This is the body of a mechanical end stop for a patient's limb. It sits on a fixed dial and must hold if the motor control fails.

Stations are from the dial's front face; radii are from its axis.
- Dial: aluminium 6061-T6, 270 mm diameter, 24 mm thick. Holes of 12 mm at radius 120; a track for 5 mm guide pins at radius 109, 4 mm deep.
- A 12 mm locking pin comes from behind, through the dial, and ends 12 mm ahead of its face.
- A back plate closes the stop behind the dial, with two M6 screws at radius 157, 9 mm either side of the middle.
- An M8 hand screw presses radially on the rim, in a groove 8 mm wide and 2 mm deep, 12 mm behind the front face.
- A buffer, 30 mm across with an M8 stud 10 mm long, meets the lever at radius 157, 14 mm ahead of the face. One stop faces clockwise, the other anticlockwise.
- The lever's arm passes 31 mm ahead of the face. Its striker, 19 mm wide, reaches from there to 1 mm off the face, between radii 141 and 173, and meets the buffer.
- Load: 15 kN on the buffer, estimated.
- Touched and wiped daily. Two per machine, 400 a year.

The blow decides the material. The buffer stands on a fin 12 mm thick and 32.8 mm long. Taken 16 mm above the fin's foot, 15 kN gives 240,000 / 787 = 305 MPa. Mild steel would bend; 42CrMo4 holds. Nickel plating stands the daily wiping.

The body is milled from bar in steps from four sides. Leg and front are 32 mm wide; from 4 mm behind the dial's face backward, the body is 60 mm wide. A hollow face with 0.2 mm of play wraps the dial's rim and keeps the stop from twisting about the pin. The leg in front of the dial is 11.8 mm thick and carries the pin's hole and the two guide pins. About the dial's axis only the pin holds, with 15 x 157 / 120 = 19.6 kN. The blow also twists the stop about the pin, with 15 x 37 = 555 N m. The hollow face meets that near its edge, with a push that the pin must hold too.

This twist sets the width of 60 mm. A hollow face as narrow as the leg would fail: even if half of it, 16 mm wide and 16 mm high without the groove, bore at the 276 MPa at which the dial yields, it would hold only 502 of the 555 N m. At 60 mm, a strip 8 mm wide at the edge is enough. It bears on 12 mm of the rim's height, and its push passes the pin at 23.1 mm: 555 / 23.1 = 24 kN, against 8 x 12 x 276 = 26.5 kN at which the rim yields. Friction aside, the pin, also of 42CrMo4, takes 30.7 kN, or 271 MPa in single shear.

The wide part ends 4 mm behind the dial's face because the striker comes over it when the buffer gives; 5 mm stay between them. The width costs a little range: back to back, two stops stand at least 26 degrees apart.

The fin is in the middle and its stud hole goes right through, so one piece serves both directions. Its top is 29 mm ahead of the dial, 2 mm clear of the arm.

Hands meet the outer edges daily, so they are broken by 0.5 mm. The fin's two edges that rise from the leg, and those in the corners round the fin, where it meets leg and body, are broken by file before the plating.

The buffer sits ahead of the dial, so a blow also tries to roll the stop. That needs a test.

The part in CadQuery (millimetres):

```python
"""Range stop. z runs forward along the dial's axis, with the dial's front face at 242; x is the radius through the stop's middle.
A blow is taken by the pin and by the hollow face on the dial's rim; the hand screw only takes out the play.
The controller ends each stroke 5 degrees short. Should it fail at full speed, a torque limiter in the drive lets the motor's rotor go, and lever and gears bring 35 J at most:
the buffer gives 12 mm at 15 kN, and sensor and reducer see under 1,500 N m."""

import math
import cadquery as cq

PITCH = {3: 0.5, 4: 0.7, 5: 0.8, 6: 1, 8: 1.25, 10: 1.5, 12: 1.75, 16: 2, 20: 2.5}
TAP_DRILL = {3: 2.5, 4: 3.3, 5: 4.2, 6: 5, 8: 6.8, 10: 8.5, 12: 10.2, 16: 14, 20: 17.5}
DIAL_D = 270
DIAL_Z0 = 218
DIAL_Z1 = 242
DIAL_HOLE = 12
DIAL_HOLE_R = 120
TRACK_R = 109
STOP_W, STOP_R0, STOP_R1, STOP_LEG, STOP_TOP, STOP_PLAY, STRIKE_R, STRIKE_Z = 32, 102, 172, 254, 271, 0.2, 157, 256
STOP_FIN = 12
STOP_FLOOR = 240
STOP_BODY_W, STOP_BODY_TOP = 60, 238  # the hollow face needs this width against the twist about the pin; the striker passes over its top
STOP_EDGE = 0.5
STOP_SCREWS = [(STRIKE_R, -9), (STRIKE_R, 9)]
STOP_GUIDES = [(math.sqrt(TRACK_R ** 2 - 10 ** 2), y) for y in (-10, 10)]
KNOB_SCREW_Z = (DIAL_Z0 + DIAL_Z1) / 2


def tapped(part, plane, d, depth, at):
    """Blind threads, drilled two pitches deeper; depth has the sign of its direction."""
    return (
        part.copyWorkplane(plane)
        .pushPoints(at).circle(d / 2).cutBlind(depth)
        .pushPoints(at).circle(TAP_DRILL[d] / 2).cutBlind(depth + math.copysign(2 * PITCH[d], depth))
    )


rim, rear, front = DIAL_D / 2 + STOP_PLAY, DIAL_Z0 - STOP_PLAY, DIAL_Z1 + STOP_PLAY

stop = (
    cq.Workplane("XZ")
    .polyline([(STOP_R0, rear), (STOP_R1, rear), (STOP_R1, STOP_TOP), (rim + 4, STOP_TOP), (rim + 4, STOP_LEG), (STOP_R0, STOP_LEG)])
    .close()
    .extrude(STOP_W / 2, both=True)
)
body = cq.Workplane("XY", origin=(STOP_R0, 0, rear)).box(
    STOP_R1 - STOP_R0, STOP_BODY_W, STOP_BODY_TOP - rear, centered=(False, True, False)
)
dial = cq.Workplane("XY", origin=(0, 0, rear)).circle(rim).extrude(front - rear)
stop = stop.union(body).cut(dial)

stop = (
    stop.copyWorkplane(cq.Workplane("XY", origin=(0, 0, STOP_LEG)))
    .pushPoints([(DIAL_HOLE_R, 0)]).hole(DIAL_HOLE)
    .pushPoints(STOP_GUIDES).hole(5)
)
stop = tapped(stop, cq.Workplane("XY", origin=(0, 0, rear)), 6, 12, STOP_SCREWS)
stop = stop.copyWorkplane(cq.Workplane("YZ", origin=(STOP_R1, 0, 0))).pushPoints([(0, KNOB_SCREW_Z)]).hole(8)

beside_fin = (
    cq.Workplane("XZ", origin=(0, -STOP_FIN / 2, 0))
    .moveTo(rim + 4, STOP_FLOOR)
    .rect(2 * STOP_R1 - rim - 4, 2 * STOP_TOP - STOP_FLOOR, centered=False)
    .extrude(STOP_W - STOP_FIN / 2)
    .edges("|Y").fillet(6.5)
)
stop = stop.cut(beside_fin).cut(beside_fin.mirror("XZ"))
stop = stop.copyWorkplane(cq.Workplane("XZ", origin=(0, -STOP_W / 2, 0))).pushPoints([(STRIKE_R, STRIKE_Z)]).hole(8)

# the edges that hands meet: of the leg's end, the outer face, the fin's top, the leg's top and the body's sides; the fin's two that rise from the leg and those in the corners round the fin are broken by file
leg_top = stop.edges("|X").edges(">>Z[-2]")
result = (
    stop.edges("<X or >Z or (>X and %LINE) or (|X and <Y) or (|X and >Y)")
    .add(leg_top)
    .chamfer(STOP_EDGE)
)
```
